Inside a drone's battery, the leads run along the top of the cells to the rear. Two straps are pulled tight over them, and the battery gets dropped. This part cushions the top and keeps the leads in their place.

Datum: the pack's centre, y rearward, in mm.

- Below: a flat insulating sheet over the cells.
- Around: a shrink sleeve, 47.8 × 135.8 inside, with corners of about 2.4 radius.
- Leads: two of 4.5 diameter near the centreline and seven of 1.1, the outermost 9.5 from it. The first start at the front cells, y = −55, and all leave at the rear end.
- A fuse, 4.5 wide and high, lies on the centreline at y = −41.
- Straps 25 wide cross the pack near its middle.
- 1,000 a year.

The part is a soft frame round the leads with a tongue over them: self-adhesive foam, 3 mm thick, die-cut in one piece as a U whose tongue lies in its channel.

Its outside fills the sleeve, 47.8 × 135.8 mm, so the straps and the shrinking film bear on foam along both edges and not on the cells' rims. Each leg is 13.4 mm wide.

The channel between them is 21 mm wide. The outermost thin leads reach 10.05 mm from the centreline, so they just fit inside 10.5 mm and cannot wander under the foam. It is open at the rear, where the leads leave. At the front it starts at y = −60.9, ahead of the first joint, and a 7 mm bar closes the U and cushions the front edge.

The thick leads and the fuse stand 1.5 mm above the U. With the U alone, a battery dropped on its top would land on them, and the straps would press on the leads through nothing but the sleeve. Thicker foam would cover them but make the pack's sides taller.

So the die leaves a tongue in the channel, 14 mm wide and joined to the front bar, which is laid over the thick leads and the fuse once they are in, under the sleeve. That puts 3 mm of foam there too, and raises only the pack's middle. The straps still press on the leads, but through this foam.

The tongue is cut flat, 128.3 mm long, and drawn as it lies in the pack. It climbs 4.5 mm between the bar and the first joint, and as much again at the rear, where the leads rise to leave. It ends 2.9 mm short of the rear edge, with its top still 3 mm above the leads.

Its top lies 7.5 mm above the insulating sheet, and 12 mm at the rear. The sleeve's ridge has room for 6.5 mm along the middle, 9.5 mm at the rear and only 4.1 mm at y = −55.9, where the tongue reaches its height. The sleeve's designer is therefore asked for 7.5 mm from there back, rising to 12 mm at y = 65, over the tongue's whole width.

CAD program (OpenSCAD, mm):

```openscad
// Pack lid. The leads lie in its channel, the thick ones under its tongue.

$fn = 96;
eps = 0.01;

PACK_W = 49;
PACK_L = 137;
WRAP_T = 0.6;
PACK_PAD_T = 3;
PACK_CHANNEL = 21;
MAIN_WIRE = 4.5;  // the thick leads; the fuse is as high
TONGUE_W = 14;
WAIST_R = 3;  // corner radius of the wrap at the lid

// The points of an arc around (x, y).
function arc(x, y, r, from, to) =
    let (steps = $fn / 4)
    [for (k = [0:steps]) let (a = from + (to - from) * k / steps) [x + r * cos(a), y + r * sin(a)]];

function reversed(points) = [for (k = [len(points) - 1:-1:0]) points[k]];

// The points of a +x half, and those of its mirror image.
function both_sides(half) = concat(half, [for (p = reversed(half)) [-p[0], p[1]]]);

PAD_X = PACK_W / 2 - WRAP_T;
PAD_Y = PACK_L / 2 - WRAP_T;
PAD_R = WAIST_R - WRAP_T;
LID_OUTLINE = both_sides(concat(
    arc(PAD_X - PAD_R, PAD_R - PAD_Y, PAD_R, -90, 0),
    arc(PAD_X - PAD_R, PAD_Y - PAD_R, PAD_R, 0, 90),
    arc(PACK_CHANNEL / 2 + 1, PAD_Y - 1, 1, 90, 180),   // mouth of the channel
    arc(PACK_CHANNEL / 2 - 3, 7 - PAD_Y + 3, 3, 0, -90) // its inner end
));
TONGUE = [[7 - PAD_Y, 0], [12 - PAD_Y, MAIN_WIRE], [50, MAIN_WIRE], [65, 9]];  // y and z of its underside, from the front bar over the leads
thickness = PACK_PAD_T;

module tongue() {
    root = TONGUE[0] - [eps, 0];  // reaches into the front bar
    underside = concat([root], TONGUE);
    rotate([90, 0, 90])
        linear_extrude(TONGUE_W, center = true)
            polygon(concat(underside, [for (p = reversed(underside)) p + [0, thickness]]));
}

union() {
    linear_extrude(thickness) polygon(LID_OUTLINE);
    // The tongue is cut flat with the rest, and drawn as it lies over the leads
    tongue();
}
```
